This is the light-diffusing skin of a reading lamp's shade.

- It lies against the outside of two 3 mm wire rings on one upright axis. The lower ring's centreline radius is 155.8 mm, the upper one's 115 mm, and they are 178.5 mm apart in height.
- A folded fabric tape, 13 mm wide, is glued over each edge and round the ring, so the edges must end level with the rings' centres and lie flat on them.
- The bulb inside is 67 mm across and up to 150 W. Its widest point is 104 mm above the lower ring. Keep 60 mm or more from it.
- It must spread the light evenly, look like white fabric, and hold its shape between the rings.
- Indoors and dry; 30,000 a year.

Two rings on one axis define a plain cone, and a cone unrolls flat. So the skin is die cut from 0.5 mm PET sheet with a white fabric face, as an arc-shaped blank of about 81°, glued lap included, and rolled up with no stretching. The film holds its shape between the rings without ribs; the fabric scatters the light.

The slant height is 183 mm, from ring centre to ring centre, which leaves the rings' outer halves free for the tape to roll over. The skin lies about 96 mm from the bulb at the nearest point. Its temperature still needs a test at 150 W.

There is one seam. One end steps inward by a sheet thickness and is glued inside the other over 5.5°, about 11 mm at the top and 15 mm at the bottom, so the outside stays flush but for a shallow groove, at most 3.3 mm wide. This tongue stops 8 mm short of both edges. There the skin is single and lies flat against the rings.

The model, in FreeCAD:

```python
"""Shade shell. z = 0 is the finished shade's lower rim, 2.7 mm below the lower ring's centre."""

from math import atan2, cos, hypot, sin
import FreeCAD as App
import Part
from FreeCAD import Vector

SHADE_D = 317.5
WIRE_D = 3
SHADE_TOP_D = 236
SHADE_H = 184
TAPE_T = 1
LAP = 5.5
SHELL_T, SEAM_GAP, LAP_FROM, LAP_INSET = 0.5, 1.2, 0.3, 8
BEAD_R = (WIRE_D + SHELL_T) / 2 + TAPE_T
TAPER, BEAD_RISE = (SHADE_D - SHADE_TOP_D) / 2, SHADE_H - 2 * BEAD_R
SLOPE, SLANT = atan2(TAPER, BEAD_RISE), hypot(TAPER, BEAD_RISE)
LOW_BEAD = (SHADE_D / 2 - BEAD_R, BEAD_R)  # radius and height; from here section() measures x outward and y up the cone

ORIGIN, AXIS = Vector(0, 0, 0), Vector(0, 0, 1)


def section(turn, step_in, inset):
    inner = (WIRE_D - SHELL_T) / 2 - step_in
    outer = inner + SHELL_T
    low, high = inset, SLANT - inset
    points = [
        Vector(
            LOW_BEAD[0] + x * cos(SLOPE) - y * sin(SLOPE),
            0,
            LOW_BEAD[1] + x * sin(SLOPE) + y * cos(SLOPE),
        )
        for x, y in [(inner, low), (outer, low), (outer, high), (inner, high)]
    ]
    return Part.makePolygon(points + points[:1]).rotated(ORIGIN, AXIS, turn)


wall, root, lap = section(0, 0, 0), section(-SEAM_GAP, 0, LAP_INSET), section(-LAP_FROM, SHELL_T, LAP_INSET)

# one end steps in, and is glued inside the other
step = Part.makeLoft([root, lap], True, True)

result = (
    Part.Face(wall).revolve(ORIGIN, AXIS, 360 - SEAM_GAP)
    .fuse(step)
    .fuse(Part.Face(lap).revolve(ORIGIN, AXIS, LAP_FROM + LAP))
)
Part.show(result)
```
